Ultrasonic sensors look out through oval windows, 50 × 25 mm, in a robot's round plastic shell; each needs a frame that fills the window's edge and holds the sensor. At the window's centre the shell's outside radius is 251.2 mm, it leans inward 1° toward the top, and its wall is 3 mm thick. The sensor's nose is an oval of 46.3 × 21.3 mm, 12.2 mm long, and its ears seat on a flat plane 238 mm from the shell's axis, with two 2.9 mm tapping screws 54 mm apart that reach 6.5 mm in. Disinfectant mist settles on it, it carries only the 25 g sensor, and 1,000 are needed a year.

The front must follow a leaning cylinder while the back is flat, which is awkward to mill. A thousand small pieces a year hardly repay a mould, so I print them in resin, standing on the flat back.

The front part fills the window with 0.35 mm of play all round and ends flush with the shell. Its opening of 47 × 22 mm leaves the sensor's nose 0.35 mm free, and a visible rim of 1.15 mm.

Behind the shell it widens to an oval of 64 × 33 mm, shaped to the shell's inner face. That flange gives the adhesive its area and stops the bezel from being pushed out. It is about 10 mm thick in the middle and nearly 9 mm at the screws, enough for blind pilot holes of 2.3 mm, 7.5 mm deep. Nothing therefore shows on the outside.

The model, in OpenSCAD:

```openscad
// Sensor bezel, drawn in its place: the origin is on the shell's axis, 190 mm below the window's centre; Z is up, and the outside is toward -Y.

$fn = 96;
eps = 0.01;

SIDES = [1, -1];
TAPPING_PILOT = 2.3;
SHELL_R = 250;
SHELL_TOP = 260;
SHELL_T = 3;
SHELL_FN = 720;
DRAFT = 1;  // of the formed shell
OVAL_W = 50;
OVAL_H = 25;
OVAL_Z = 190;
BEZEL_W = 64;
BEZEL_H = 33;
BEZEL_BACK = 238;
BEZEL_RIM = 1.5;
SONAR_SCREW_PITCH = 54;
FIT_GAP = 0.35;
RING_R = 254;
PILOT_DEPTH = 7.5;

function shell_r(z) = SHELL_R + (SHELL_TOP - z) * tan(DRAFT);

// What the shell's outer face (inset 0) or inner face encloses, below its rounded top edge.
module shell_body(inset) {
    cylinder(h = SHELL_TOP, r1 = shell_r(0) - inset, r2 = shell_r(SHELL_TOP) - inset, $fn = SHELL_FN);
}

// Places children at the window's centre, with their z pointing outward from the shell's axis.
module on_face() {
    translate([0, 0, OVAL_Z]) rotate([90, 0, 0]) children();
}

// An upright-walled oval, w by h overall.
module slab(w, h, start, end) {
    translate([0, 0, start])
        linear_extrude(end - start)
            hull()
                for (s = SIDES)
                    translate([s * (w - h) / 2, 0]) circle(d = h);
}

module backing() {
    intersection() {
        shell_body(SHELL_T);
        on_face() slab(BEZEL_W, BEZEL_H, BEZEL_BACK, RING_R);
    }
}

module sensor_bezel() {
    difference() {
        union() {
            intersection() {
                shell_body(0);
                on_face() slab(OVAL_W - 2 * FIT_GAP, OVAL_H - 2 * FIT_GAP, BEZEL_BACK, RING_R);
            }
            backing();
        }
        on_face() {
            slab(OVAL_W - 2 * BEZEL_RIM, OVAL_H - 2 * BEZEL_RIM, BEZEL_BACK - eps, RING_R);
            for (s = SIDES)
                translate([s * SONAR_SCREW_PITCH / 2, 0, BEZEL_BACK - eps])
                    cylinder(h = PILOT_DEPTH + eps, d = TAPPING_PILOT);
        }
    }
}

sensor_bezel();
```
